This part carries the battery and electronics of a small tracked rover, 10 mm above its floor. Positions are x across and y rearward, from below the middle of the drive axle.

- Supports: eight 8 mm spacers with M4 threads at (±32.5, -15), (±97.5, -15), (±97.5, 140) and (±97.5, 236).
- Circuit board, 116 x 80 mm: held 8 mm above the part at x = -53, 0, 53 and y = 51, 121.
- Battery, 112 x 70 mm, 0.30 kg, centred at (0, 192): lies on foam and needs an unbroken floor. Its strap takes M3 screws at (±72, 192).
- Taped modules under 20 g: 22 x 35 mm at (-84, 100), 22 x 36 at (-91, 196), 22 x 44 at (91, 192).
- Motors cross at y = 0, 5.8 mm above the part's underside.
- It must pass a 298 x 234 mm opening.
- Keep it light. 60 a year.

The loads are under half a kilogram on eight supports, so a flat sheet is enough. I use 2 mm 5052, laser-cut, with no bends: the motors leave only 3.8 mm above its top face, and upturned edges there would gain little.

The outline is 210 x 265 mm with 6 mm corners. It passes the opening and leaves material round the outer supports.

Five windows take out 37% of the area, about 110 g. They stop short of every fixing. Webs of 13 and 15 mm remain under the two rows of board supports, and the floor is whole from y = 152 to the rear edge, under the battery.

The window centred at (81, 85) is 66 mm long and ends at y = 118. The one behind it starts at y = 130, so a 12 mm web is left between them. That web ties the rear row of board supports to the spacer at (97.5, 140). A window 10 mm longer would save 1.6 g, but leave a neck of only 2 mm near x = 73, the first place to bend or crack.

The board and strap points are 4.2 mm holes for clinched standoffs and nuts, drilled in a jig because clinching needs a close hole. The eight support holes are 4.5 mm, clear for M4.

CAD program (CadQuery, mm):

```python
"""Tray. Origin: on its underside, below the middle of the drive axle."""

import cadquery as cq

M3 = 3
M4 = 4
M5 = 5
CLEAR = {M3: 3.4, M4: 4.5, M5: 5.5}
CLINCH = {M3: (4.2, 6.3, 1.5), M4: (5.4, 7.9, 2), M5: (6.4, 8.7, 2)}  # hole, body, height
SHEET = 2
ROW_X = (-97.5, -32.5, 32.5, 97.5)  # supports across the front
BELLY = [(x, -15) for x in ROW_X] + [(x, y) for y in (140, 236) for x in (ROW_X[0], ROW_X[-1])]  # rear rows
TRAY_W = 210
TRAY_FRONT = -22
TRAY_REAR = 243
TRAY_WINDOWS = [(0, 19, 186, 50), (0, 86, 92, 58), (81, 85, 30, 66), (-81, 63, 30, 22), (0, 141, 160, 22)]  # x, y, width, length
BOARD_Y = 86
BOARD_HOLES = [(x, y) for x in (-53, 0, 53) for y in (-35, 35)]
BATTERY, BATTERY_Y = (112, 70, 20), 192
PAD_GAP = 2
STRAP_LEG_X = BATTERY[0] / 2 + PAD_GAP + SHEET
STRAP_HOLES = [(way * (STRAP_LEG_X + 12), 0) for way in (-1, 1)]

tray = cq.Workplane("XY").moveTo(0, (TRAY_FRONT + TRAY_REAR) / 2).rect(TRAY_W, TRAY_REAR - TRAY_FRONT)
for x, y, width, length in TRAY_WINDOWS:
    tray = tray.moveTo(x, y).rect(width, length)
tray = tray.extrude(SHEET).edges("|Z").fillet(6)

tray = (
    tray.faces(">Z")
    .workplane(origin=(0, 0, SHEET))
    .pushPoints(BELLY)
    .hole(CLEAR[M4])
    .pushPoints([(x, y + BOARD_Y) for x, y in BOARD_HOLES] + [(x, y + BATTERY_Y) for x, y in STRAP_HOLES])
    .hole(CLINCH[M3][0])
)

result = tray
```
